Positions are (back, up) in mm from the winding axis; depth is from the partition's spring-side face.
- Holds the mainspring of a toy motor and closes the motor.
- Spring: 0.1 x 6 strip, 400 long, with a small outward hook at its outer end. It pulls up to 15 N mm. At about 25 the hook must slip and catch again, without harm.
- Its 3.4 arbor sits at (0, 0) and ends in a 1.8 pivot.
- A 1.5 steel axle passes at (7.2, −5.5) and carries a wheel outside; the wheel's hub starts at depth 15. The axle's end is knurled for the wheel, 1.6 across, and has to pass through the bearing.
- The gear half offers 1.6 pins, 3.5 long, at (−5.1, −7), (21.7, −7) and (21.7, 5.1). It also has ledges, 2 wide and 1 high, on its end walls at (−7.4, −1.5) and (24, 0), ending 7.2 beyond this face. Its outline, which this piece continues, runs from −7.4 to 24 back and from −9.3 to 7.4 up. The corners have a radius of 2.3, the upper front one 5, and a belly of radius 6 runs from (7.2, −5.5) to (13.4, −5.5).
- The motor's cradle allows the body 7.6 of depth.
- No spring may escape in an 850 mm fall. 50,000 a year.

The spring decides the inside. Its chamber is 11.6 mm across and 6.4 deep, which leaves the strip 0.4 mm of side room, within a wall 1.4 mm thick. In front of the axis this wall is solid with the case's own, and outside the front notch only 0.95 mm is left. The hook pulls with some 4 N even as it slips, which is under 1 MPa over the strip's width there.

Three notches reach out to 7 mm radius. Each has a square face for the hook to pull on, an edge rounded to 0.35 mm so that an overwound hook can draw out, and a ramp that leads it into the next notch. The next notch is a third of a turn away.

The piece is one ABS cup, 7.5 mm deep, with 1.1 mm walls. Its sockets are 1.52 mm across and grip the pins. Two loops, 6 mm wide and 1.6 thick, snap over the ledges, so a fall has to defeat both holds before the case opens. A boss makes the axle's bearing 2.6 mm long, because a wheel hangs outside it. The arbor's pivot runs in the plain floor.

The part in CadQuery (millimetres):

```python
"""Spring case. x runs back and y up, with the winding axis at (0, 13). The partition's spring-side face is at z = -1.2, and depth runs toward -z."""

import math
import cadquery as cq


def cos(degrees):
    return math.cos(math.radians(degrees))


def sin(degrees):
    return math.sin(math.radians(degrees))


def tan(degrees):
    return math.tan(math.radians(degrees))


def polar(radius, degrees, centre=(0, 0)):
    return (centre[0] + radius * cos(degrees), centre[1] + radius * sin(degrees))


DRUM_TOP = 22
UNDERSIDE = 2.5  # ground clearance
DRAFT = 0.6
FIT = 0.1
SHELL_WALL = 1.5
PLATE_T = 1.2
CEILING = DRUM_TOP - SHELL_WALL
FLOOR = UNDERSIDE + PLATE_T
KNOB_Z = 13
SLOT_DRAFT = 3
CASE_WALL = 1.1
SPRING_ROOM = 6.4
PARTITION_T = 1.2
SPRING_FLOOR = -PARTITION_T - SPRING_ROOM
SPRING_FACE = SPRING_FLOOR - CASE_WALL
MOTOR_TOP, MOTOR_BACK, CORNER_R, NOSE_R, BELLY_R = CEILING - FIT, 24, 2.3, 5, 6
MOTOR_FRONT = KNOB_Z - MOTOR_TOP
POST_D, CASE_PIN_D, CASE_PIN_L, CASE_PIN_PRESS = 3.7, 1.6, 3.5, 0.08
CASE_PINS = [(MOTOR_FRONT + CORNER_R, FLOOR + CORNER_R), (MOTOR_BACK - CORNER_R, FLOOR + CORNER_R), (MOTOR_BACK - CORNER_R, MOTOR_TOP - CORNER_R)]
SNAPS = [cq.Location((MOTOR_FRONT, 11.5, 0), (0, 0, 180)), cq.Location((MOTOR_BACK, KNOB_Z, 0))]  # a loop on the spring case catches a ledge on the gear case
LEDGE_W, LEDGE_L, CATCH, CATCH_ROOM = 2, 6, 0.6, 0.15  # CATCH_ROOM: between the ledge's end and the loop's bar, with the case shut
LOOP_W, LOOP_T, LOOP_OFF, LOOP_BAR, LOOP_ROOT = 6, 1.6, 0.4, 2, 2  # LOOP_OFF: its gap to the wall
BEARING_H, BEARING_WALL = 1.5, 1.2  # bosses outside the case
PLAY, PIVOT_PLAY = 0.15, 0.1  # on the diameter of a wire, whose knurl has to pass, and of a moulded pivot
LEAD = 0.3
MODULE = 0.4
AXLE_TEETH = 21
PINION_TEETH = 10
ESCAPE_GAP = MODULE * (AXLE_TEETH + PINION_TEETH) / 2
TYRE_D = 15
AXLE_Y = 7.2
WIND_AT, AXLE_AT = (0, KNOB_Z), (AXLE_Y, TYRE_D / 2)
SNAIL_PIVOT_D = 1.8
CHAMBER_R, CHAMBER_WALL = 5.8, 1.4
NOTCHES, NOTCH_WAY, NOTCH_R, NOTCH_FACE, NOTCH_EDGE_R = 3, 25, 7, 0.25, 0.35  # NOTCH_FACE: off the notch's own radius
NOTCH_FLOOR, NOTCH_RAMP = 10, 38  # degrees at which they end
AXLE_D = 1.5


def case_outline(z, inset=0):
    """The motor's side view: rounded over the spring, with a belly under the axle's gear and the escape wheel."""
    left, right = MOTOR_FRONT + inset, MOTOR_BACK - inset
    bottom, top = FLOOR + inset, MOTOR_TOP - inset
    corner, nose, belly = CORNER_R - inset, NOSE_R - inset, BELLY_R - inset
    front, back = AXLE_AT, (AXLE_AT[0] + ESCAPE_GAP, AXLE_AT[1])
    dip = math.degrees(math.asin((AXLE_AT[1] - bottom) / belly))  # where the belly leaves the underside
    return (
        cq.Workplane("XY", origin=(0, 0, z))
        .moveTo(left + corner, bottom)
        .lineTo(*polar(belly, 180 + dip, front))
        .threePointArc(polar(belly, (450 + dip) / 2, front), polar(belly, 270, front))
        .lineTo(*polar(belly, 270, back))
        .threePointArc(polar(belly, (630 - dip) / 2, back), polar(belly, 360 - dip, back))
        .lineTo(right - corner, bottom)
        .threePointArc(polar(corner, -45, (right - corner, bottom + corner)), (right, bottom + corner))
        .lineTo(right, top - corner)
        .threePointArc(polar(corner, 45, (right - corner, top - corner)), (right - corner, top))
        .lineTo(left + nose, top)
        .threePointArc(polar(nose, 135, (left + nose, top - nose)), (left, top - nose))
        .lineTo(left, bottom + corner)
        .threePointArc(polar(corner, 225, (left + corner, bottom + corner)), (left + corner, bottom))
        .close()
    )


def bore(d, mouth, depth):
    """A bore with a lead-in at its mouth; a negative depth runs toward -z."""
    return (
        cq.Workplane("XZ")
        .polyline([(0, mouth), (d / 2 + LEAD / 2, mouth), (d / 2, mouth + math.copysign(LEAD, depth)), (d / 2, mouth + depth), (0, mouth + depth)])
        .close()
        .revolve(360, (0, 0, 0), (0, 1, 0))
    )


def case_cup(room):
    """A half of the case, open at z = 0, with a post in three corners."""
    cup = (
        case_outline(0)
        .extrude(room + CASE_WALL, taper=DRAFT)
        .cut(case_outline(0, CASE_WALL).extrude(room, taper=DRAFT))
        .faces("|Z")
        .faces(">Z[-2]")
        .edges()
        .fillet(LEAD)
    )
    for at in CASE_PINS:
        post = cq.Solid.makeCone(POST_D / 2, POST_D / 2 + room * tan(DRAFT), room, cq.Vector(*at, 0))
        cup = cup.union(cq.Workplane(obj=post))
    return cup


def loop_window():
    """The opening in a snap loop, which runs out toward the spring case's floor."""
    top, length = LEDGE_L + CATCH_ROOM, LEDGE_L - SPRING_FACE
    narrow = LEDGE_W / 2 + FIT
    # the loop's legs stand either side of the ledge
    narrow += (LEDGE_L - LEDGE_W) / 2 - (LEDGE_L - LEDGE_W) / 2
    wide = narrow + length * tan(SLOT_DRAFT)
    return (
        cq.Workplane("YZ")
        .polyline([(-wide, top - length), (wide, top - length), (narrow, top), (-narrow, top)])
        .close()
        .extrude(2 * LOOP_T)
    )


def snap_loop():
    """It stands on the outside of a wall at x = 0; its bar has a lead-in."""
    tip = LEDGE_L + LOOP_BAR
    root_w = LOOP_OFF + LOOP_T + CASE_WALL / 2
    root = (
        cq.Workplane("XY", origin=(LOOP_OFF + LOOP_T - root_w / 2, 0, -PARTITION_T))
        .rect(root_w, LOOP_W)
        .extrude(-LOOP_ROOT, taper=DRAFT)
    )
    return (
        cq.Workplane("XY", origin=(LOOP_OFF + LOOP_T / 2, 0, -PARTITION_T))
        .rect(LOOP_T, LOOP_W)
        .extrude(tip + PARTITION_T, taper=DRAFT)
        .faces(">Z")
        .edges("<X")
        .chamfer(CATCH)
        .union(root)
        .cut(loop_window())
    )


def chamber_outline(z, grow=0):
    """The spring's chamber. Each notch has a square face that the outer hook pulls on, and a ramp that it comes down."""
    pitch = 360 / NOTCHES
    radius, edge_r = CHAMBER_R + grow, NOTCH_EDGE_R - grow
    edge_y = NOTCH_FACE - NOTCH_EDGE_R
    edge = (math.sqrt((CHAMBER_R + NOTCH_EDGE_R) ** 2 - edge_y ** 2), edge_y)
    edge_way = math.degrees(math.atan2(edge[1], edge[0]))

    def facing(start, end):
        return math.degrees(math.atan2(end[1] - start[1], end[0] - start[0])) - 90

    def turned(point, way):
        return (point[0] * cos(way) - point[1] * sin(way), point[0] * sin(way) + point[1] * cos(way))

    corners = [(NOTCH_R, NOTCH_FACE), polar(NOTCH_R, NOTCH_FLOOR), polar(CHAMBER_R, NOTCH_RAMP)]
    ways = [-90, facing(corners[0], corners[1]), facing(corners[1], corners[2]), NOTCH_RAMP]
    corners = [polar(grow / cos((b - a) / 2), (a + b) / 2, corner) for corner, a, b in zip(corners, ways, ways[1:])]

    outline = cq.Workplane("XY", origin=(*WIND_AT, z)).moveTo(*turned(corners[2], NOTCH_WAY - pitch))
    for k in range(NOTCHES):
        way = NOTCH_WAY + pitch * k
        outline = (
            outline
            .threePointArc(polar(radius, way + (edge_way + NOTCH_RAMP - pitch) / 2), polar(radius, way + edge_way))
            .threePointArc(turned(polar(edge_r, (270 + edge_way) / 2, edge), way), turned(polar(edge_r, 90, edge), way))
            .lineTo(*turned(corners[0], way))
            .lineTo(*turned(corners[1], way))
            .lineTo(*turned(corners[2], way))
        )
    return outline.close().val()


case = case_cup(SPRING_ROOM).mirror("XY", (0, 0, -PARTITION_T / 2))

# the chamber's wall, which goes round the notches
wall_outline = (
    cq.Sketch()
    .push([WIND_AT])
    .circle(CHAMBER_R + CHAMBER_WALL)
    .reset()
    .push([(WIND_AT[0] - CHAMBER_R, WIND_AT[1])])
    .rect(2 * CHAMBER_R, 4 * CHAMBER_R)
    .reset()
    .push([polar(CHAMBER_R, NOTCH_WAY + NOTCH_FLOOR + 360 / NOTCHES * k, WIND_AT) for k in range(NOTCHES)])
    .circle(NOTCH_R + CHAMBER_WALL - CHAMBER_R)
    .reset()
    .clean()
)
wall = (
    cq.Workplane("XY", origin=(0, 0, SPRING_FLOOR))
    .placeSketch(wall_outline)
    .extrude(SPRING_ROOM, taper=DRAFT)
    .intersect(case_outline(SPRING_FLOOR, CASE_WALL / 2).extrude(SPRING_ROOM))
)
case = case.union(wall)

# the chamber widens toward its mouth
chamber = cq.Solid.makeLoft([chamber_outline(SPRING_FLOOR), chamber_outline(-PARTITION_T, SPRING_ROOM * tan(DRAFT))], True)
case = case.cut(cq.Workplane(obj=chamber))
# its lead-in
case = case.cut(cq.Workplane(obj=cq.Solid.makeCone(CHAMBER_R, CHAMBER_R + LEAD, 2 * LEAD, cq.Vector(*WIND_AT, -PARTITION_T - 2 * LEAD))))

for at in CASE_PINS:  # sockets for the gear case's pins
    case = case.cut(bore(CASE_PIN_D - CASE_PIN_PRESS, -PARTITION_T, -CASE_PIN_L - 2 * LEAD).translate((*at, 0)))

for snap in SNAPS:
    case = case.union(cq.Workplane(obj=snap_loop().val().moved(snap)))

# the axle's bearing
case = case.union(
    cq.Workplane("XY", origin=(*AXLE_AT, SPRING_FACE))
    .circle(AXLE_D / 2 + BEARING_WALL)
    .extrude(-BEARING_H, taper=SLOT_DRAFT)
)
for at, d in ((AXLE_AT, AXLE_D + PLAY), (WIND_AT, SNAIL_PIVOT_D + PIVOT_PLAY)):
    case = case.cut(bore(d, SPRING_FLOOR, -CASE_WALL - BEARING_H).translate((*at, 0)))

result = case
```
